The cutting motor of a robotic mower hangs in a cup that slides up and down through a hole in the tub's floor, and this part closes the gap against wet grass and hose jets. About the cup's axis, the moving joint has a groove at 39 mm mean radius and the tub's joint one at 64.2 mm. Both are 3.9 mm wide and close to 2.3 mm height. The tub's joint lies 23 mm above the moving one at the highest cut; from there the cup sinks by 40 mm and can jump up by 5. Between the joints there is room from 44.2 to 60.8 mm radius. The head sinks only by its own 8.6 N, so the seal may take no more than half of that. 20,000 a year.

The hard part is the stretch from 23 to 63 mm with less than 4.3 N. A plain sleeve from groove to groove would have to stretch to twice its length. I fold the wall instead: nine slopes between 46 and 59.5 mm radius, which mostly tilt. Each rises 2.6 mm at the highest cut and 7 mm at the lowest, from about 11 to 27 degrees.

The wall is 0.8 mm of soft EPDM, about 50 Shore A, since bending stiffness grows with the cube of thickness. I estimate 3.9 N at full stretch; that is close to the limit and must be measured. When the cup jumps up, about 1.2 mm of air is left midway between neighbouring slopes, so they don't jam.

Each end is a round bead of 3 mm. The grooves squeeze it to 2.3 mm, by 23%, which both seals and holds it. The bellows is pressed round a core in a mould that opens sideways, and the rubber stretches enough to be stripped off.

The model, in FreeCAD:

```python
"""Bellows, drawn at the highest cut. z is the height above the lawn: the underside of the motor's cup, here called the carrier, is at 93, and the tub's face over its groove at 116."""

import math
import FreeCAD as App
import Part
from FreeCAD import Vector

CARRIER_Z = (93, 182)
WELL_Z = 116
BEAD_D = 3
BEAD_R = (39, 64.2)
BELLOWS_GAP = 2.3
FOLD_T, FOLD_R, FOLDS = 0.8, (46, 59.5), 9  # of EPDM of 50 Shore A: thin and many enough for the head's own weight to draw them out


def bellows_line():
    """The middle of the bellows' wall, from the carrier up to the tub."""
    z0, z1 = CARRIER_Z[0] - BELLOWS_GAP / 2, WELL_Z - BELLOWS_GAP / 2
    return [(BEAD_R[0], z0), *((FOLD_R[k % 2], z0 + k * (z1 - z0) / FOLDS) for k in range(FOLDS)), (FOLD_R[1], z1), (BEAD_R[1], z1)]


def wall_side(points):
    """The edges on the left of the wall's middle line, and around the bead at its end."""
    t, r = FOLD_T / 2, BEAD_D / 2
    neck = math.sqrt(r**2 - t**2)  # from a bead's centre to where the wall meets it
    along = [(b - a).normalize() for a, b in zip(points, points[1:])]
    left = [Vector(-d.z, 0, d.x) for d in along]

    edges = []
    last = points[0] + along[0] * neck + left[0] * t
    for p, d, n1, n2 in zip(points[1:-1], along[1:], left, left[1:]):
        if n1.dot(d) > 0:  # inside of the fold: sharp
            corner = p + (n1 + n2) * (t / (1 + n1.dot(n2)))
            edges.append(Part.LineSegment(last, corner).toShape())
            last = corner
        else:  # outside of the fold: round
            start, end = p + n1 * t, p + n2 * t
            middle = p + (n1 + n2).normalize() * t
            edges.append(Part.LineSegment(last, start).toShape())
            edges.append(Part.Arc(start, middle, end).toShape())
            last = end

    foot = points[-1] - along[-1] * neck
    start, end = foot + left[-1] * t, foot - left[-1] * t
    edges.append(Part.LineSegment(last, start).toShape())
    edges.append(Part.Arc(start, points[-1] + along[-1] * r, end).toShape())
    return edges


line = [Vector(x, 0, z) for x, z in bellows_line()]
profile = Part.Face(Part.Wire(wall_side(line) + wall_side(line[::-1])))
bellows = profile.revolve(Vector(0, 0, 0), Vector(0, 0, 1), 360)

result = bellows
Part.show(result)
```
